Surplus powder rides round a tablet press's table in a groove, and this part must steer it out towards the dies. From the turret's axis, with angles in the direction of turning from the pressing point, the hard-chromed groove lies at radii 218–238 mm and is 3 mm deep; the fixed feeder, its sole 0.05–0.1 mm above the table, has a filling window at radii 245–275 mm from 54° to 73°, and over the groove a channel at radii 220–238.5 mm, open on its inner side to the turret's drum, which turns at radius 216 mm; the channel opens into this window and runs to 70°, with a roof 10 mm above the sole and 4.5 mm holes at 229 mm/59° and 229 mm/66°. At 40 rpm the groove moves at about 1 m/s and brings up to (19.2 − 6) mm × 113 mm² × 1,400 dies a minute = 2.1 litres of food powder a minute; 80 washable parts are needed a year.

The working face crosses the groove at a slant, from its inner edge at 49° to its outer edge at 58°. That is 20 mm sideways in 36 mm of travel, or about 29° to the flow, so the moving groove pushes the powder outward along the face instead of packing it against a wall.

Acetal is the material because the part dips into a turning, chromed groove and must not score it if they touch. It is milled from plate.

The body is 19 mm wide, with 0.5 mm free on each side in the groove, and 2.5 mm to the drum. Its top lies against the channel's roof. It is cut 13.4 mm high, too deep for the groove, and before use its underside is milled, with the plough screwed into its feeder, to 2.85–2.9 mm below the sole. That leaves 0.15 to 0.25 mm over the groove's floor as the sole is set, and ±0.1 mm on the groove's depth still leaves 0.05 mm. Cut straight to 12.9 mm, the plough could rub and shed acetal into the food: the usual ±0.2 mm on its height and on the channel's 10 mm add up to 0.4 mm, more than the gap. The extra 0.5 mm covers them, since even the lowest plough in the highest channel reaches 13.2 − 10.2 = 3 mm below the sole, and leaves 0.1 mm to mill. Each plough then fits only its own feeder, so the two are marked as a pair for washing, and a spare is milled in the same way.

Behind the face the body runs on to 69°, just inside the channel's end. This makes room for two M4 threads, 28 mm apart, so the powder can't turn the plough about one screw.

The model, in build123d:

```python
"""Groove plough. Dips into the table's return groove, and steers the powder out of it onto the dies.
The origin is on the turret's axis, level with the feeder's sole; track angles run from -y in the direction of turning, clockwise from above."""

import math
from build123d import *

ADD = Mode.ADD
CUT = Mode.SUBTRACT
UP = (0, 0, 1)
DOWN = (0, 0, -1)
HERE = [Location()]


def sin(angle):
    return math.sin(math.radians(angle))


def cos(angle):
    return math.cos(math.radians(angle))


def polar(r, angle):
    """The point at that radius and track angle."""
    return -r * sin(angle), -r * cos(angle)


RETURN_GROOVE, RETURN_DEEP = (218, 238), 3  # it carries the surplus powder from one feeder to the other
ROOF_Z = 10
MILLING_STOCK = 0.5  # on the underside, which is milled to 2.85-2.9 below the sole with the plough screwed into its feeder
PLOUGH_HEEL = polar(RETURN_GROOVE[0], 49)
PLOUGH_TIP = polar(RETURN_GROOVE[1], 58)
PLOUGH_END = 69
PLOUGH_FACE = Plane(PLOUGH_HEEL, Vector(PLOUGH_TIP) - Vector(PLOUGH_HEEL), UP)  # x runs along the plough's face, and the powder comes from +y
PLOUGH_SCREWS = [polar(229, a) for a in (59, 66)]


def outline(plane, points):
    """A closed sketch through points (u, v), or (u, v, radius) where the corner is rounded."""
    with BuildSketch(plane) as sketch:
        with BuildLine():
            Polyline(*[p[:2] for p in points], close=True)
        make_face()
        for u, v, r in (p for p in points if len(p) == 3):
            fillet(sketch.vertices().sort_by_distance((u, v, 0))[0], r)
    return sketch.sketch


def prism(points, start, end, mode=ADD, plane=Plane.XY):
    extrude(outline(plane.offset(start), points), end - start, dir=plane.z_dir, mode=mode)


def boss(d, z0, z1, at=HERE, mode=ADD):
    """A cylinder from z0 to z1 at each point or place."""
    with Locations(*at), Locations((0, 0, (z0 + z1) / 2)):
        Cylinder(d / 2, abs(z1 - z0), mode=mode)


def bore(d, z0, z1, at=HERE):
    boss(d, z0, z1, at, CUT)


def radial(angle):
    """The upright plane (r, z) at a track angle."""
    return Plane((0, 0, 0), (*polar(1, angle), 0), (*polar(1, angle + 90), 0))


def arc(r0, r1, a0, a1, z0, z1, mode=ADD):
    revolve(outline(radial(a0), [(r0, z0), (r1, z0), (r1, z1), (r0, z1)]), Axis((0, 0, 0), DOWN), a1 - a0, mode=mode)


with BuildPart() as p:
    arc(RETURN_GROOVE[0] + 0.5, RETURN_GROOVE[1] - 0.5, 45, PLOUGH_END, 0.1 - RETURN_DEEP - MILLING_STOCK, ROOF_Z)
    prism([(-50, 0), (100, 0), (100, 50), (-50, 50)], -RETURN_DEEP - MILLING_STOCK, ROOF_Z, CUT, PLOUGH_FACE)
    bore(4, ROOF_Z - 10, ROOF_Z, PLOUGH_SCREWS)

result = p.part
```
